- Carries a sensor hood out over a conveyor, hinged on a lifting carriage so that it can tip up.
- Datum: the hinge pin; x toward the carriage, z up.
- Hinge: a sleeve, 31.8 mm outside and 48 long, between fork cheeks 55 mm apart.
- It rests level on a pad 44 mm wide, centred on x = −106.5, top at z = −45.
- An upright plate at x = 38 must stop it after 15 to 20 degrees of tipping.
- The hood's hanger closes the outer end at x = −722. Hood: 8 kg, 640 mm out, 75 mm to the side.
- Gas spring lugs stand on top at x = −478.
- Leads of 8 and 6 mm run inside: in on top at x = −58, out below at −624; in from a terminal box, out on top at −523. Grommets need 20 mm holes.
- Box: on the near side, M3 screws 40 mm apart each way about x = −137, z = 9; its lead passes a 12 mm hole at x = −141, z = −3.
- A person may press down with 250 N at x = −765, 155 mm to the side.
- 40 a year.

The hood hangs to one side, so the arm is twisted as well as bent, and cables must run inside it. A closed rectangular tube answers all three. I take 90 × 40 × 3 mm in S235: the height puts its underside on the pad with the pin at mid-height, the wall gives the box's M3 screws six turns of thread, and the width leaves room in the fork.

The bending is greatest at the pad: 250 N at 658 mm plus about 57 N m of own weight, 222 N m in all. That gives some 14 N/mm².

The tube is sawn 747 mm long. Of this, 25 mm stands behind the pin, and its upper edge meets the upright plate at 18.5 degrees, so the arm is its own stop. A 32 mm hole through both sides takes the hinge sleeve for welding. The three 20 mm cable holes are in the top and underside, and the box's four M3 threads and 12 mm port in the near wall.

The part in build123d (millimetres):

```python
"""Arm."""

from build123d import *

ARM_H, ARM_W, ARM_L, ARM_CORNER = 90, 40, 722, 5
ARM_WALL, ARM_TAIL = 3, 25
SLEEVE_D = 32
ARM_GROMMETS, ARM_PORT = [(-58, 1), (-523, 1), (-624, -1)], 12  # along the arm, top or underside
BOX_AT = (-137, 9)
BOX_FEET = [(a * 20, b * 20) for a in (-1, 1) for b in (-1, 1)]
BOX_PORT = (-4, -12)
GROMMET_HOLE = 20
UP = (0, 0, 1)
NEAR = (0, -1, 0)
HANGING = (Align.CENTER, Align.CENTER, Align.MAX)


def at(origin, z_dir=UP, x_dir=None):
    return Location(Plane(origin=origin, x_dir=x_dir, z_dir=z_dir))


def bore(points, way, d, depth):
    """Plain holes that start at points on the face which looks along way."""
    with Locations(*[at(p, way) for p in points]):
        Cylinder(d / 2, depth, align=HANGING, mode=Mode.SUBTRACT)


ARM_BOX_HOLES = [(BOX_AT[0] + u, -ARM_W / 2, BOX_AT[1] + v) for u, v in BOX_FEET]
ARM_PORT_AT = (BOX_AT[0] + BOX_PORT[0], -ARM_W / 2, BOX_AT[1] + BOX_PORT[1])

with BuildPart() as arm:
    with BuildSketch(Plane.YZ.offset(-ARM_L)):
        RectangleRounded(ARM_W, ARM_H, ARM_CORNER)
        RectangleRounded(ARM_W - 2 * ARM_WALL, ARM_H - 2 * ARM_WALL, ARM_CORNER - ARM_WALL, mode=Mode.SUBTRACT)
    extrude(amount=ARM_L + ARM_TAIL)
    bore([(0, -ARM_W / 2, 0)], NEAR, SLEEVE_D, ARM_W)
    for x, side in ARM_GROMMETS:
        bore([(x, 0, side * ARM_H / 2)], (0, 0, side), GROMMET_HOLE, ARM_WALL)
    bore(ARM_BOX_HOLES, NEAR, 3, ARM_WALL)
    bore([ARM_PORT_AT], NEAR, ARM_PORT, ARM_WALL)

result = arm.part
```
